Design the cover that closes the robot's face between its two side shells. 200 a year.

Datum: x rearward from the nose, y across from the centreline, z up from the floor. The skin lies at x = 24 at z = 228, leans back 8 degrees and is bowed to 900 mm. The shells end at y = ±100, the top cover's edge is at z = 665.6, and the frame plate spans z = 222 to 227.

- Two stereo cameras look out through clear windows, 98 × 28 × 2 mm with round ends, centred at z = 474 and 505. Brushing past things must not scratch them.
- A sensor arm, 80 mm wide, passes forward through the panel at z = 635 to 640, with a scanner on it.
- A pod outside covers the arm and the panel down to z = 563. Its 2.9 mm screws come from behind at y = ±46.5, z = 622 and 654.
- Two angles, screwed to the frame plate at y = ±72, and a bracket on the arm's mast at z = 556 are glued to the panel's back and hold it.

The panel is wiped down wet.

Scratch-free windows ask for a recess, and forming gives one for nothing. So the panel is vacuum formed in 3 mm ABS, then routed, drilled and painted.

The recess is 5 mm deep with sloping sides, and its floor holds both windows. At 2 mm thick they lie about 3 mm under the skin in the middle, and 1.7 mm at their ends, as the skin bows back there and the floor is flat. The openings behind them are 92 × 22 mm, which leaves a 3 mm ledge all round for the glue and 9 mm of panel between the two.

A U-shaped notch, 82 mm wide, runs from the top edge down to z = 580. It passes the 80 mm arm with 1 mm each side, and lets the panel go on from the front after the arm is fitted. The pod hides it. Four 3.4 mm holes take the pod's screws.

The edges stand 0.6 mm from shells and top, and the foot at z = 221 covers the plate's edge.

CAD program (build123d, mm):

```python
"""Front panel."""

import functools
import math
from build123d import *

ADD, CUT, KEEP = Mode.ADD, Mode.SUBTRACT, Mode.INTERSECT
LEFT, RIGHT, FRONT, REAR = -1, 1, -1, 1
SIDES, ENDS = (LEFT, RIGHT), (FRONT, REAR)
X, Y, Z = Vector(1, 0, 0), Vector(0, 1, 0), Vector(0, 0, 1)
FAR = 800
BODY = (228, 24, 544, 251, 8, 3.5, 5, 100)
SKIRT = (74, 0, 556, 265, 8, 3.5, 5, 100)
WAIST = (195, 84, 514, 223, 19, 3, 10, 124)
BOW, WALL, SEAM = 900, 3, 0.6
BODY_FOOT, TOP, TOP_REAR, TOP_EDGE = 221, 671, 665, 6
BODY_EDGE = ((20, 193), (0, 228), (0, 690))  # inset, height
SKIRT_FOOT, SKIRT_TOP, SKIRT_EDGE, SKIRT_SEAM = 74, 195, 10, 384
WAIST_FOOT = 186
WAIST_EDGE = ((0, 170), (0, 232))
ARCH = ((390, 40), (390, SKIRT_FOOT), (419, SKIRT_FOOT, 12), (431, 124, 70), (472, 158, 90), (518, 167, 100), (556, 167), (556, 40))
TAIL_Z = ARCH[-2][1]
PANEL_HALF, PANEL_TOP, PANEL_R = 100, 665, 4
TRIM_AT = (67, 509)
TRIM_SLOPE = 11.3
TRIM_T = 6
RAMP = (256, 274)
SCOOP = ((296, 690), (296, 634, 20), (444, 634, 14), (463, TOP_REAR), (478, 690))
DOOR_X, DOOR_TOP, DOOR_R = 115, 166, 5
HATCH_X, HATCH_TOP, HATCH_R = (199, 383), 388, 12
SPEAKER_AT, SPEAKER_D = (312, 436), 80
SONAR_Z = 255
SONAR_TURN = {FRONT: 45, REAR: 52}
SONAR_WINDOW = (52, 25)
CAMERA_Z, CAMERA_WINDOW, CAMERA_RECESS = (475, 506), (98, 28), (112, 84, 5)
SCANNER_X = 82
SCANNER_D = 66
LID_X = (298, 484)
LID_R = (16, 96)
LID_HALF = 204
LID_FOOT = 636
LID_CROWN = 673
LID_DRAFT = 3
FILLER_X, FILLER_LID, FILLER_AT = 187, (124, 330, 30), (196, -110)
HINGE_AT = (293, 668.5)
CONSOLE = ((487.5, 609), (520, 609), (544, 613), (541, TOP_REAR), (487.5, TOP_REAR))
HOSE_Y = -70
HOSE_LOW = 208
GROOVE_DEEP = 12
POCKET_HALF = 24
POCKET_Z = (278, 355)
PLATE_Z = 222
MAST_HALF = 40
FILLER_D = 100


def sin(degrees):
    return math.sin(math.radians(degrees))


def cos(degrees):
    return math.cos(math.radians(degrees))


def tan(degrees):
    return math.tan(math.radians(degrees))


def polar(radius, degrees, about=(0, 0)):
    return about[0] + radius * cos(degrees), about[1] + radius * sin(degrees)


def at(point, axis=Z, x=None):
    """A place whose own z lies along axis."""
    axis = Vector(axis).normalized()
    x = Vector(x) if x is not None else Y if abs(axis.X) > 0.9 else X
    return Plane(point, x - axis * x.dot(axis), axis).location


def spot(place, *point):
    """Where a piece's own point lies once the piece is placed."""
    return (place * Pos(*point)).position


def outline(*corners):
    """A sketch through corners (u, v) or (u, v, radius)."""
    points, turns, edges = [Vector(*c[:2]) for c in corners], [], []
    for k, (p, corner) in enumerate(zip(points, corners)):
        if len(corner) < 3 or not corner[2]:
            turns.append((p,))
            continue
        a, b = (points[k - 1] - p).normalized(), (points[(k + 1) % len(points)] - p).normalized()
        half, r = math.acos(a.dot(b)) / 2, corner[2]
        turns.append((p + a * r / math.tan(half), p + (a + b).normalized() * (r / math.sin(half) - r), p + b * r / math.tan(half)))
    for turn, following in zip(turns, turns[1:] + turns[:1]):
        if len(turn) == 3:
            edges.append(Edge.make_three_point_arc(*turn))
        if (turn[-1] - following[0]).length > 1e-6:
            edges.append(Edge.make_line(turn[-1], following[0]))
    return Face(Wire(edges))


def oblong(u0, u1, v0, v1, r=0, r1=None):
    """A rectangle with corners of radius r, or r1 at its far end."""
    r1 = r if r1 is None else r1
    return outline((u0, v0, r), (u1, v0, r1), (u1, v1, r1), (u0, v1, r))


def centred(wide, high, r=0, about=(0, 0)):
    return oblong(about[0] - wide / 2, about[0] + wide / 2, about[1] - high / 2, about[1] + high / 2, r)


def disc(d, about=(0, 0)):
    return Pos(*about) * Face(Wire.make_circle(d / 2))


def sector(r0, r1, start, end, about=(0, 0)):
    inner, outer = ([polar(r, a, about) for a in (start, (start + end) / 2, end)] for r in (r0, r1))
    return Face(Wire([Edge.make_line(inner[0], outer[0]), Edge.make_three_point_arc(*outer), Edge.make_line(outer[2], inner[2]), Edge.make_three_point_arc(*inner[::-1])]))


def beside(points, distance):
    """The line that runs at a distance to the left of points."""
    points = [Vector(*p) for p in points]
    lefts = [Z.cross((b - a).normalized()) for a, b in zip(points, points[1:])]
    moved = [p + (m + n) * (distance / (1 + m.dot(n))) for p, m, n in zip(points, lefts[:1] + lefts, lefts + lefts[-1:])]
    return [(p.X, p.Y) for p in moved]


def laid(sketch, axis, level):
    """The sketch square to an axis: its u, v are y, z for "X"; x, z for "Y"; x, y for "Z"."""
    return {"X": Plane.YZ.offset(level), "Y": Plane.XZ.offset(-level), "Z": Plane.XY.offset(level)}[axis] * sketch


def pad(sketch, axis, start, end, mode=ADD, place=Location()):
    """Extrudes a sketch along an axis from start to end."""
    way = spot(place, *{"X": X, "Y": Y, "Z": Z}[axis]) - place.position
    extrude(place * laid(sketch, axis, min(start, end)), abs(end - start), dir=way, mode=mode)


def block(x0, x1, y0, y1, z0, z1, mode=ADD, r=0):
    pad(oblong(*sorted((x0, x1)), *sorted((y0, y1)), r), "Z", z0, z1, mode)


def rounds(d, centres, axis="Z", start=-FAR, end=FAR, mode=ADD, place=Location()):
    """A pattern of round bosses."""
    way = spot(place, *{"X": X, "Y": Y, "Z": Z}[axis]) - place.position
    extrude([place * laid(disc(d, c), axis, min(start, end)) for c in centres], abs(end - start), dir=way, mode=mode)


def holes(d, centres=((0, 0),), axis="Z", start=-FAR, end=FAR, place=Location()):
    """A pattern of holes; a tapped one is drawn at its major diameter."""
    rounds(d, centres, axis, start, end, CUT, place)


def blend(*sketches, mode=ADD):
    """A ruled loft through sketches of like corners."""
    add(Solid.make_loft([s.outer_wire() for s in sketches], ruled=True), mode=mode)


def extent(form, z, inset=0):
    """Front, rear and half width of a form at height z, then its corner radius and the corners' run from the ends."""
    level, front, rear, half, *leans, core = form
    fall = [(z - level) * tan(lean) + inset / cos(lean) for lean in leans]
    r = half - fall[2] - core
    return front + fall[0], rear - fall[1], half - fall[2], r, BOW - inset - math.sqrt((BOW - inset - r) ** 2 - core ** 2)


def plan(form, z, inset=0):
    """Straight sides, round corners and bowed ends."""
    front, rear, half, r, run = extent(form, z, inset)
    meet, edges = math.degrees(math.asin(form[7] / (BOW - inset - r))), []
    corner = [(run - r * cos(a), form[7] + r * sin(a)) for a in (90, 45, meet)]
    for way, x in ((1, front), (-1, rear)):
        p = [(x + way * u, way * v) for u, v in (*corner, (0, 0), *((u, -v) for u, v in corner[::-1]), (rear - front - run, -half))]
        edges += [*(Edge.make_three_point_arc(*p[k:k + 3]) for k in (0, 2, 4)), Edge.make_line(p[6], p[7])]
    return Face(Wire(edges))


@functools.cache
def skin(form, edge, wall=0):
    """The outer body of a form, or the room inside its wall."""
    rows = beside(edge, -wall)
    rows = rows[:-1] if edge[-1][1] == edge[-2][1] else rows
    return Solid.make_loft([laid(plan(form, z, inset), "Z", z).outer_wire() for inset, z in rows], ruled=True)


def on_corner(form, z, end, side, turn, inset=0, upright=False):
    """A place on a corner, turn degrees round from the side: z points out of the skin, or, if upright, z up and x inward."""
    front, rear, _, r, run = extent(form, z, inset)
    out = Vector(end * sin(turn), side * cos(turn), 0)
    point = Vector(front + run if end == FRONT else rear - run, side * form[7], z) + out * r
    lean = tan(form[6]) + (tan(form[4 if end == FRONT else 5]) - tan(form[6])) * sin(turn)
    return at(point, Z, -out) if upright else at(point, out + Z * lean, Z.cross(out))


def on_end(form, z, y, end, inset=0, upright=False):
    front, rear, *_ = extent(form, z, inset)
    out = Vector(end * math.sqrt((BOW - inset) ** 2 - y * y), y, 0) / (BOW - inset)
    point = Vector((front if end == FRONT else rear) - end * (BOW - inset), 0, z) + out * (BOW - inset)
    return at(point, Z, -out) if upright else at(point, out + Z * tan(form[4 if end == FRONT else 5]), Z.cross(out))


def trim_z(x, face=0):
    """Height of the trim's middle at x, or of its upper (1) or lower (-1) face."""
    return TRIM_AT[1] + (x - TRIM_AT[0]) * tan(TRIM_SLOPE) + face * TRIM_T / 2 / cos(TRIM_SLOPE)


def dent(place, wide, high, r, deep, wall, slope=45):
    """A formed recess with a floor of wide by high, as its outside or its inside has it."""
    grow, rise = wall * tan(slope / 2), deep + 2
    blend(*(place * laid(centred(wide + 2 * g, high + 2 * g, r + g), "Z", z - deep - wall) for g, z in ((grow, 0), (grow + rise / tan(slope), rise))), mode=CUT)


RECESS = on_end(BODY, sum(CAMERA_Z) / 2 - 4, 0, FRONT)
GROOVE = on_end(BODY, 380, HOSE_Y, REAR)
WINDOWS = [on_end(BODY, z, 0, FRONT) * Pos(0, 0, -CAMERA_RECESS[2]) for z in CAMERA_Z]
SONARS = {(end, side): on_corner(BODY, SONAR_Z, end, side, SONAR_TURN[end]) for end in ENDS for side in SIDES}
POD_SCREWS = [on_end(BODY, z, side * 46.5, FRONT) for z in (622, 654) for side in SIDES]


def body_form(wall):
    return skin(BODY, BODY_EDGE, wall)


@functools.cache
def skirt_form(wall):
    form = skin(SKIRT, ((0, 60), (0, SKIRT_TOP), (SKIRT_EDGE, SKIRT_TOP)), wall)
    return form.fillet(SKIRT_EDGE - wall, form.edges().group_by(Axis.Z)[-1])


def waist_form(wall):
    return skin(WAIST, WAIST_EDGE, wall)


@functools.cache
def front_form(wall):
    with BuildPart() as form:
        add(body_form(wall))
        dent(RECESS, CAMERA_RECESS[0] - 10, CAMERA_RECESS[1] - 10, 8, CAMERA_RECESS[2], wall, 35)
    return form.part


@functools.cache
def rear_form(wall):
    with BuildPart() as form:
        add(body_form(wall))
        dent(GROOVE, 10, 384, 4, GROOVE_DEEP, wall)
    return form.part


@functools.cache
def top_form(wall):
    with BuildPart() as form:
        add(skin(BODY, ((0, 490), (0, 690)), wall))
        crest = beside(((0, TOP), (RAMP[0], TOP), (RAMP[1], TOP_REAR), (600, TOP_REAR)), -wall)
        pad(outline((0, 480), crest[0], (*crest[1], 20 - wall), (*crest[2], 20 + wall), crest[3], (600, 480)), "Y", -FAR, FAR, KEEP)
        fillet([e for e in form.edges() if e.bounding_box().min.Z > TOP_REAR - 2 * WALL and not (e.geom_type == GeomType.LINE and e.length > 300)], TOP_EDGE - wall)
        dent(Pos(FILLER_X, 0, TOP), *FILLER_LID, WALL, wall, 30)
    return form.part


def lid_plan(inset):
    return oblong(LID_X[0] + inset, LID_X[1] - inset, inset - LID_HALF, LID_HALF - inset, *(r - inset for r in LID_R))


@functools.cache
def lid_form(wall):
    """A drafted cap with an oval crown."""
    foot, top, middle = LID_FOOT - 10, TOP_REAR - wall, sum(LID_X) / 2
    with BuildPart() as form:
        blend(*(laid(lid_plan(wall + (z - LID_FOOT) * tan(LID_DRAFT)), "Z", z) for z in (foot, top)))
        fillet(form.edges().group_by(Axis.Z)[-1], TOP_EDGE - wall)
        with BuildPart():
            crown = sector(1985, 2000 - wall, 84, 96, (0, LID_CROWN - 2000))
            spindle = Axis((middle, 0, LID_CROWN - 420), Y)
            revolve(laid(crown, "X", middle).rotate(spindle, -15), spindle, 30)
            pad(lid_plan(8), "Z", top - 1, top + 20, KEEP)
    return form.part


def sonar_window(end, side, grow=0):
    """The window of a corner sensor as it is routed from the side."""
    wide, high = SONAR_WINDOW[0] * cos(SONAR_TURN[end]) + 2 * grow, SONAR_WINDOW[1] + 2 * grow
    return centred(wide, high, 10 + grow, (SONARS[end, side].position.X, SONAR_Z))


def door_outline(grow=0):
    return outline((DOOR_X - grow, 50), (SKIRT_SEAM + 20, 50), (SKIRT_SEAM + 20, DOOR_TOP + grow), (DOOR_X - grow, DOOR_TOP + grow, DOOR_R))


def hatch_outline(grow=0):
    return oblong(HATCH_X[0] - grow, HATCH_X[1] + grow, 190, HATCH_TOP + grow, HATCH_R + grow)


def pocket_outline(grow=0, rise=0):
    return oblong(-POCKET_HALF - grow, POCKET_HALF + grow, POCKET_Z[0] + rise - grow, POCKET_Z[1] + grow, 7 + grow)


def chin(half, foot, top):
    """The U of the notch, open at the top."""
    return outline((-half, foot, half - 4), (half, foot, half - 4), (half, top), (-half, top))


def off_corner(x, z, r, way):
    """The scrap beside a door's round top corner."""
    return outline((x, z, r), (x, z - r - 8), (x + way * 20, z - r - 8), (x + way * 20, z + 20), (x - way * (r + 8), z + 20), (x - way * (r + 8), z))


def cover(name, side=LEFT):
    """A formed cover: its form, the box that it is trimmed to, and its routed cuts (the side cut from, the sketch, where the cut ends)."""
    flank, panel = "+Y" if side == RIGHT else "-Y", PANEL_HALF - SEAM
    if name == "shell":
        cuts = [(flank, outline((0, trim_z(0, -1)), (600, trim_z(600, -1)), (600, 700), (0, 700)), 0), *((flank, sonar_window(end, side), 0) for end in ENDS)]
        if side == RIGHT:
            cuts += [(flank, hatch_outline(SEAM), 0), (flank, disc(SPEAKER_D - 12, SPEAKER_AT), 0)]
        return body_form, (0, 600, side * PANEL_HALF, side * 300, BODY_FOOT, 620), cuts
    if name == "hatch":
        return body_form, (*HATCH_X, 150, 300, BODY_FOOT, HATCH_TOP), [("+Y", off_corner(x, HATCH_TOP, HATCH_R, way), 0) for x, way in zip(HATCH_X, ENDS)]
    if name == "front panel":
        windows = [centred(CAMERA_WINDOW[0] - 6, CAMERA_WINDOW[1] - 6, CAMERA_WINDOW[1] / 2 - 3, (0, w.position.Z)) for w in WINDOWS] + [off_corner(way * panel, PANEL_TOP, PANEL_R, way) for way in SIDES]
        return front_form, (0, 150, -panel, panel, BODY_FOOT, PANEL_TOP), [("-X", sketch, 150) for sketch in (chin(MAST_HALF + 1, 580, 700), *windows)]
    if name == "rear panel":
        return rear_form, (450, 600, -panel, panel, BODY_FOOT, CONSOLE[0][1] - SEAM), [("+X", centred(26, 76, 8, (HOSE_Y, HOSE_LOW)), 450), ("+X", pocket_outline(0.3), 450)]
    if name == "top":
        under = outline((0, trim_z(0, 1)), (600, trim_z(600, 1)), (600, 470), (0, 470))
        well = oblong(HINGE_AT[0], CONSOLE[0][0], -LID_HALF - 1.5, LID_HALF + 1.5, 12, LID_R[1] + 1.5)
        cuts = [("+Z", well, 650), ("+Z", disc(FILLER_D + 3, FILLER_AT), 650), ("+Z", disc(SCANNER_D + 1, (SCANNER_X, 0)), 650), ("+Z", oblong(450, 570, -PANEL_HALF, PANEL_HALF), 577)]
        cuts += [(way, sketch, 0) for way in ("-Y", "+Y") for sketch in (under, outline(*SCOOP))]
        return top_form, (0, 600, -300, 300, 500, 700), [*cuts, ("-X", oblong(-PANEL_HALF, PANEL_HALF, 470, PANEL_TOP + SEAM, PANEL_R + SEAM), 110)]
    if name == "lid":
        return lid_form, (0, 600, -300, 300, LID_FOOT, 700), []
    if name == "waist":
        cuts = [("+Z", oblong(60, 130, -32, 32), 199)] + [("+Z", oblong(480, 540, HOSE_Y - 13, HOSE_Y + 13), HOSE_LOW - 12)] * (side == LEFT)
        return waist_form, (0, 600, side * SEAM / 2, side * 300, WAIST_FOOT, PLATE_Z - SEAM), cuts
    collar = ("+Z", plan(WAIST, SKIRT_TOP - WALL, -SEAM), SKIRT_TOP - 6)
    if name == "front skirt":
        return skirt_form, (-10, SKIRT_SEAM, -300, 300, SKIRT_FOOT, 200), [collar, ("-Y", door_outline(SEAM), -200)]
    if name == "rear skirt":
        cuts = [collar, ("-Y", outline(*ARCH), -158), ("+Y", outline(*ARCH), 158), ("+X", oblong(-230, 230, 50, TAIL_Z), 528)]
        return skirt_form, (SKIRT_SEAM + SEAM, 600, -300, 300, SKIRT_FOOT, 200), cuts
    return skirt_form, (DOOR_X, SKIRT_SEAM, -300, -200, SKIRT_FOOT, DOOR_TOP), [("-Y", off_corner(x, DOOR_TOP, DOOR_R, way), 0) for x, way in zip((DOOR_X, SKIRT_SEAM), ENDS)]


def trimmed(name, side=LEFT):
    """The features of every formed cover: hollow the form, trim it, rout it."""
    form, box, cuts = cover(name, side)
    add(form(0))
    block(*box, KEEP)
    add(form(WALL), mode=CUT)
    for way, sketch, level in cuts:
        pad(sketch, way[1], level, FAR if way[0] == "+" else -FAR, CUT)


with BuildPart() as panel:
    trimmed("front panel")
    for place in POD_SCREWS:
        holes(3.4, start=-6, end=3, place=place)

result = panel.part
```
